- Purpose: carry a robot's wrist on the output of its forearm drive, and turn with it. Cables pass through the middle in a nylon liner 10 mm across.
- Datum: the output face, positive toward the hand.
- Output: 35 mm across, with a 16 mm pilot recess 2.5 mm deep, six M3 threads on a 26 mm circle and a 2 mm pin at 30° from the first.
- A fixed ring round it has a 41 mm bore and ends at +7 mm.
- The wrist's upright stands at +17 mm. Its foot is 36 × 6 mm, centred 27 mm off the axis, with M3 threads at 0 and ±8 mm and 3 mm pins at ±14.5 mm.
- A cover tube, bored 72.2 mm, is held by one radial M3 screw at +14 mm, opposite the upright.
- Loads: 14 N m peak twist; 5.5 N m bending at the foot.
- 80 a year.

The hub has to pass through a fixed ring and then spread out beyond it. I turn it from 6061 as a 35 mm boss with a 72 mm flange. The boss clears the ring's bore by 3 mm all round. The flange runs from 9 to 17 mm, which leaves a 2 mm running gap and 8 mm of thickness.

A 15.96 mm pilot centres it on the drive. At peak torque each of the six M3 screws passes 14 / 0.013 / 6 = 180 N by friction, and the pin fixes the angle.

The upright's three screws enter from the drive side, so that piece goes on at the bench first. The foot is only 6 mm thick: 5.5 N m / 0.003 m / 3 = 610 N in each screw, well within an M3's strength. Their heads are sunk, clear of the fixed ring.

The 10.1 mm bore takes the cable liner.

The model, in CadQuery:

```python
"""Wrist hub."""

from math import cos, radians, sin
import cadquery as cq

SLIP = 0.04
PIN_SLIP = 0.02
DOWEL = {2: (6, 2.5), 3: (8, 3)}  # ISO 2338 m6: length, and how much of it stands out
PITCH = {3: 0.5}
CLEARANCE = {3: 3.4}
COUNTERBORE = {3: 6.2}


def polar(r, angle):
    return r * cos(radians(angle)), r * sin(radians(angle))


def reamed(part, place, points, d, depth):
    """A blind reamed hole over its deeper pilot hole."""
    return (
        part.copyWorkplane(place)
        .pushPoints(points).hole(d, depth)
        .pushPoints(points).hole(round(d - 0.2, 1), depth + 2)
    )


CASE_FACE = 3
OUTPUT_FLANGE_D = 35
OUTPUT_PILOT_D = 16
OUTPUT_PCD = 26
LINER = (8, 10, 19)  # keeps the cables off the metal behind a small drive's output
COMPACT_L = 46
WRIST_RING_T = 10
WRIST_HUB_D = 72
WRIST_HUB_T = 8
WRIST_CHEEK_T = 6
BEND_FACE = 22
WRIST_HUB_Z = WRIST_RING_T + 2 - CASE_FACE
WRIST_CHEEK_Y = BEND_FACE - COMPACT_L

bore, pilot, boss, top = (LINER[1] + 0.1) / 2, (OUTPUT_PILOT_D - SLIP) / 2, OUTPUT_FLANGE_D / 2, WRIST_HUB_Z + WRIST_HUB_T
rim = WRIST_HUB_D / 2
cheek_y = WRIST_CHEEK_Y - WRIST_CHEEK_T / 2

hub = (
    cq.Workplane("XZ")
    .polyline([
        (bore, -2), (pilot - 0.4, -2), (pilot, -1.6), (pilot, 0),
        (boss - 0.4, 0), (boss, 0.4), (boss, WRIST_HUB_Z),
        (rim - 0.5, WRIST_HUB_Z), (rim, WRIST_HUB_Z + 0.5),
        (rim, top - 0.5), (rim - 0.5, top),
        (bore + 0.5, top), (bore, top - 0.5),
    ])
    .close()
    .revolve(360, (0, 0, 0), (0, 1, 0))
)

# Clearance holes, with their counterbores
hub = (
    hub.copyWorkplane(cq.Workplane("XY", origin=(0, 0, top)))
    .polarArray(OUTPUT_PCD / 2, 0, 360, 6)
    .cboreHole(CLEARANCE[3], COUNTERBORE[3], 3)
)
hub = (
    hub.copyWorkplane(cq.Workplane("YX", origin=(0, cheek_y, WRIST_HUB_Z)))
    .rarray(1, 8, 1, 3)
    .cboreHole(CLEARANCE[3], COUNTERBORE[3], 3.5)
)

# Thread at its major diameter over a deeper core hole
hub = (
    hub.copyWorkplane(cq.Workplane("ZX", origin=(0, rim, WRIST_HUB_Z + 5)))
    .pushPoints([(0, 0)]).hole(3, 2 * 3 + 2 * PITCH[3])
    .pushPoints([(0, 0)]).hole(3 - PITCH[3], 2 * 3 + 4 * PITCH[3])
)

# Dowel holes
hub = reamed(hub, cq.Workplane("YX", origin=(*polar(OUTPUT_PCD / 2, 30), 0)), [(0, 0)], 2 + PIN_SLIP, DOWEL[2][1] + 0.5)
hub = reamed(hub, cq.Workplane("XY", origin=(0, cheek_y, top)), [(-14.5, 0), (14.5, 0)], 3 + PIN_SLIP, DOWEL[3][1] + 0.5)

result = hub
```
